- Encloses the optical encoder behind a 57 mm square motor and keeps water out to IP65.
- Datum: the motor's rear face, which the cover's rim meets; distances run rearward.
- Motor spigot: 49.95 mm, 3.5 high, with an O-ring. M3 threads at (±25, ±16).
- Encoder board: 48 mm across. Its read head reaches 13.9 mm back, between radii 12.5 and 23.5 mm.
- Shaft: 16 mm, turning at 1000 rpm, ends at 26 mm and must stand out. Its seal, 24 x 4 mm, is changed from outside.
- Side cable cover: needs a flat seat 28.2 mm from the axis toward -y, with M2.5 threads at x ±12.5, 10.5 mm back. An 11.3 x 3.2 mm plug enters there, centred at 7.2 mm, and its latch is worked by finger. The cable cover's screws go in with thread lock, which also seals their holes where these run through the wall.
- 10,000 a year.

A deep cup with bosses and pockets, needed 10,000 times a year, suits die casting in A380. The fits are cut afterwards: a 50 H8 register, 4 mm deep, that slides over the motor's spigot, the 24 H8 seal seat, and the cable cover's seat with its threads.

The cup is 20 mm long, so the shaft stands out by 6 mm. The seal seat opens to the rear, and a 29 mm boss inside gives it depth. That boss ends 0.9 mm short of the read head, while the floor round it is 2.5 mm thick.

Corner pockets 4.5 mm deep sink the screw heads below the rear face and let M3 x 20 screws reach 4.5 mm into the motor. The plug's window is 16 x 12 mm, far larger than the plug, to admit a fingertip. Outside walls have 0.75 degrees of draft, and the room inside 1.5.

The part in CadQuery (millimetres):

```python
"""Encoder cover.

z = 0 is its own rear face, and its rim meets the motor at z = 20; only Z_COVER and HOOD_SCREW_Z count from the shaft's rear end.
"""

import math
import cadquery as cq

REAR_STUB = 6
COVER_LENGTH = 20
Z_COVER = REAR_STUB
FRAME = 57
STACK_SIZE = 56.4
COVER_CHANNEL = (9.4, 8.8)  # the encoder cover's ribs stand a little proud
CHANNEL_R, EDGE_R = 4, 2
TIE_X, TIE_Y = 25, 16
M3_CLEAR = 3.4
M2_5 = 2.5
STOCK = 0.4  # on faces that are machined
DRAFT, CORE_DRAFT = 0.75, 2
CAST_R = 0.8
LEAD_IN = 0.3
SHAFT_HOLE_D = 20
REGISTER_D, REGISTER_DEEP = 50, 4
COVER_FLOOR, COVER_BOSS_D, COVER_BOSS_HIGH = 2.5, 29, 5.2
SCREW_POCKET_R, SCREW_POCKET_DEEP = 3.5, 4.5
PLUG_WINDOW, PLUG_WINDOW_R, PLUG_WINDOW_AT = (16, 12), 3.5, 9.8  # with room for a fingertip on the plug's latch
SEAL_D, SEAL_WIDE = 24, 4
PAD_Y = STACK_SIZE / 2  # the cable cover's seat is level with the motor's stator stack
HOOD_SCREW_X, HOOD_SCREW_Z = 12.5, (15.5, 31.5)
TIES = [(sx * TIE_X, sy * TIE_Y) for sx, sy in ((1, 1), (-1, 1), (-1, -1), (1, -1))]
HOOD_SCREWS = [(sx * HOOD_SCREW_X, z) for z in HOOD_SCREW_Z for sx in (-1, 1)]


def lean(height, angle):
    return height * math.tan(math.radians(angle))


def facing_down(z):
    return cq.Workplane(cq.Plane(origin=(0, 0, z), xDir=(1, 0, 0), normal=(0, 0, -1)))


def frame_outline(size, channel):
    """The square frame with its four corner channels."""
    h = size / 2
    a, b = h - channel[0], h - channel[1]
    points = [(h, -b), (h, b), (a, b), (a, h), (-a, h), (-a, b), (-h, b), (-h, -b), (-a, -b), (-a, -h), (a, -h), (a, -b)]
    return (
        cq.Sketch()
        .polygon([*points, points[0]])
        .vertices("not (<X or >X or <Y or >Y)")
        .fillet(CHANNEL_R)
        .reset()
        .vertices("<X or >X or <Y or >Y")
        .fillet(EDGE_R)
        .reset()
    )


def rounded_rect(width, height, r):
    return cq.Sketch().rect(width, height).vertices().fillet(r).reset()


def seal_seat(face, way):
    """From the outside face inward, so that a seal can be changed without opening the motor."""
    floor = face + way * SEAL_WIDE
    return [(SEAL_D + 2 * LEAD_IN, face), (SEAL_D, face + way * 0.6), (SEAL_D, floor), (SHAFT_HOLE_D, floor), (SHAFT_HOLE_D, floor + way * 2)]


def turned_off(outline, beyond):
    """What the lathe takes off: all between the axis, the outline and the level beyond."""
    points = [(0, outline[0][1]), *[(d / 2, z) for d, z in outline], (outline[-1][0] / 2, beyond), (0, beyond)]
    return cq.Workplane("XZ").polyline(points).close().revolve(360, (0, 0, 0), (0, 1, 0))


def encoder_cover_casting():
    """z = 0 is the rear face."""
    top, mouth_r = COVER_LENGTH + STOCK, REGISTER_D / 2 - STOCK + 0.1
    cover = facing_down(top).placeSketch(frame_outline(FRAME, COVER_CHANNEL)).extrude(top, taper=DRAFT)

    # corner pockets for the screws' heads
    pocket = (
        facing_down(SCREW_POCKET_DEEP)
        .placeSketch(rounded_rect(12, 12, SCREW_POCKET_R))
        .extrude(SCREW_POCKET_DEEP + 1, taper=-CORE_DRAFT)
    )
    for x, y in TIES:
        at = (math.copysign(TIE_X - SCREW_POCKET_R + 6, x), math.copysign(TIE_Y - SCREW_POCKET_R + 6, y), 0)
        cover = cover.cut(pocket.translate(at))

    room = (
        cq.Sketch()
        .polygon([(0, top), (mouth_r, top), (mouth_r - lean(top - COVER_FLOOR, 1.5), COVER_FLOOR), (COVER_BOSS_D / 2 + 0.3, COVER_FLOOR),
                  (COVER_BOSS_D / 2, COVER_BOSS_HIGH), (0, COVER_BOSS_HIGH), (0, top)])
        .vertices("<Y")
        .fillet(CAST_R)
        .reset()
    )
    return cover.cut(cq.Workplane("XZ").placeSketch(room).revolve(360, (0, 0, 0), (0, 1, 0)))


REGISTER = [(REGISTER_D + 1, COVER_LENGTH), (REGISTER_D, COVER_LENGTH - 0.8), (REGISTER_D, COVER_LENGTH - REGISTER_DEEP), (REGISTER_D - 2, COVER_LENGTH - REGISTER_DEEP - 1)]

# the rim and the cable cover's seat are milled flat
milled = cq.Workplane("XY", origin=(0, -PAD_Y, 0)).box(2 * FRAME, 2 * FRAME, COVER_LENGTH, centered=(True, False, False))
seat = cq.Workplane("XZ", origin=(0, -PAD_Y, 0))

tie_holes = cq.Workplane("XY", origin=(0, 0, -1)).pushPoints(TIES).circle(M3_CLEAR / 2).extrude(COVER_LENGTH + 2)
hood_holes = (
    seat.pushPoints([(x, z - Z_COVER) for x, z in HOOD_SCREWS if 0 < z - Z_COVER < COVER_LENGTH])
    .circle(M2_5 / 2)
    .extrude(-9)
)
# the encoder plug goes in through this window
window = (
    cq.Workplane("XZ", origin=(0, -PAD_Y, PLUG_WINDOW_AT))
    .placeSketch(rounded_rect(*PLUG_WINDOW, PLUG_WINDOW_R))
    .extrude(-6)
)

result = (
    encoder_cover_casting()
    .intersect(milled)
    .cut(turned_off(REGISTER[::-1], COVER_LENGTH + 1))
    .cut(turned_off(seal_seat(0, 1)[::-1], -1))
    .cut(tie_holes)
    .cut(hood_holes)
    .cut(window)
)
```
